A desert vehicle's hull has access openings through which its drive chains are adjusted. Each opening is 170 × 140 mm with 8 mm corner radii, in a flat painted steel wall, and is closed by a flat 220 × 190 mm cover. The cover is screwed down onto six nuts that stand 2 mm proud of the wall. Their flanges are 8.7 mm across, and their centres lie 8 mm inside the cover's edge. Design what keeps blowing sand and splashes out of the 2 mm gap. The cover comes off at chain service and goes back with hand tools. Eighty a year.

The nuts already fix the gap at 2 mm, so the seal only has to be thicker than that and soft enough for a thin cover to press flat.

I use closed-cell foam 3 mm thick, which the cover squeezes by a third. Closed cells keep water and dust from wandering through the material. It is laser-cut in one piece, so no joint in a corner can leak, and no tool has to be paid for at this volume.

The inside follows the opening exactly, at 170 × 140 mm with 8 mm corners. The band is 10 mm wide, which makes the outside 190 × 160 mm with 18 mm corners and keeps the width even all round. Its edge stays 2.6 mm clear of the nuts' flanges, so the foam never gets under the cover's hard stops. It is glued to the wall and stays there when the cover comes off.

The part in OpenSCAD (millimetres):

```openscad
// Chain cover seal.

$fn = 96;

COVER_RIM = 25;
FOAM_T = 3;  // a cover is screwed down on its clinch nuts, which stand outside, and squeezes its foam seal by a third
FOAM_W = 10;
CHAIN_COVER = [220, 190];

radius = 8;
eps = 0.01;

size = CHAIN_COVER;
margin = COVER_RIM;

// A round-cornered rectangle about the origin, less a margin all round.
module centred(size, margin, radius) {
    offset(r = radius)
        square([for (side = size) side - 2 * (margin + radius)], center = true);
}

// A round-cornered opening through the seal.
module window() {
    translate([0, 0, -eps])
        linear_extrude(FOAM_T + 2 * eps)
            centred(size, margin, radius);
}

difference() {
    linear_extrude(FOAM_T)
        centred(size, margin - FOAM_W, radius + FOAM_W);
    window();
}
```
